The hollow bar of a vacuum gripper is open at both ends, and one of these closes each end. Heights are from the bar's top face.

- The bar's end is 144 mm wide and 58 mm high, with bevelled upper corners and sides that lean in toward the bottom. Its side walls are about 4.5 mm thick.
- Four M5 threads lie 56 mm either side of the middle, 11 and 47 mm down.
- A rubber gasket, 0.85 mm thick when pressed, lies between. It follows the bar's outline.
- Vacuum inside reaches 0.8 bar, over an opening of about 5,100 mm².
- At the front end a valve overhangs the bar by 7 mm, 2 mm above its top.
- It meets cartons and conveyor frames first, so expect knocks. No screw head may stand out.
- Low mass matters. 600 a year.

Vacuum pulls the cover on with only 0.08 x 5,100 = 410 N, so knocks decide its thickness. It is 16 mm of 6061-T6, milled from plate in two set-ups. At 600 a year that avoids a casting tool, and it gives the gasket a flat face.

The outline follows the bar but stands 1 mm proud all round. It shields the gasket's edge and still passes 1 mm under the valve. A 1 mm chamfer breaks the outer edge.

Solid, the cover would be needlessly heavy. A pocket of 88 x 38 mm, 10 mm deep, takes about 90 g out of the inner side and leaves a 6 mm face. The pocket ends 12 mm short of the screw axes, so the gasket is backed all round.

The M5 heads sit in 9.5 mm counterbores, 6 mm deep, and end 1 mm below the surface. The cover is painted.

CAD program (build123d, mm):

```python
"""End cover."""

from types import SimpleNamespace as Sizes
from build123d import *

CLEARANCE = {3: 3.4, 4: 4.5, 5: 5.5, 6: 6.6, 8: 9, 10: 11, 12: 13.5}
CAP_HEAD = {3: 5.5, 4: 7, 5: 8.5, 6: 10, 8: 13, 10: 16, 12: 18}
BAR = Sizes(w=144, h=58, top=128, bottom=130, shoulder=8, flank=26, wall=6, side=3.5, corner=3, chamber_corner=2, front=-228, rear=186, port_x=56, port_z=(-11, -47))
COVER_T, COVER_POCKET, GRIPPER_EDGE = 16, 10, 1


def bores(plane, points, d, depth=None, both=False):
    """Round holes from a plane, against its normal: through, or to a depth."""
    with BuildSketch(plane) as holes:
        with Locations(*[p[:2] for p in points]):
            Circle(d / 2)
    extrude(holes.sketch, -(depth or 60), both=both, mode=Mode.SUBTRACT)


BAR_PORTS = [(side * BAR.port_x, z) for side in (-1, 1) for z in BAR.port_z]


def both_sides(points):
    return points + [(-x, z) for x, z in points[::-1]]


def bar_corners(grow=0):
    b = BAR
    return both_sides([(b.bottom / 2 + grow, -b.h - grow), (b.w / 2 + grow, -b.flank), (b.w / 2 + grow, -b.shoulder), (b.top / 2 + grow, grow)])


def rounded(corners, radius):
    with BuildSketch() as outline:
        Polygon(*corners, align=None)
        fillet(outline.vertices(), radius)
    return outline.sketch


def bar_outline(grow=0):
    return rounded(bar_corners(grow), BAR.corner)


COVER_RECESS = Sizes(w=88, h=38, corner=8, y=-BAR.h / 2)
COVER_SEAT = COVER_T - 6

with BuildPart() as piece:
    extrude(bar_outline(1), COVER_T, dir=(0, 0, 1))
    chamfer(piece.edges().group_by(Axis.Z)[-1], GRIPPER_EDGE)
    with BuildSketch():
        with Locations((0, COVER_RECESS.y)):
            RectangleRounded(COVER_RECESS.w, COVER_RECESS.h, COVER_RECESS.corner)
    extrude(amount=COVER_POCKET, mode=Mode.SUBTRACT)
    bores(Plane.XY.offset(COVER_T), BAR_PORTS, CLEARANCE[5])
    bores(Plane.XY.offset(COVER_T), BAR_PORTS, CAP_HEAD[5] + 1, COVER_T - COVER_SEAT)

result = piece.part
```
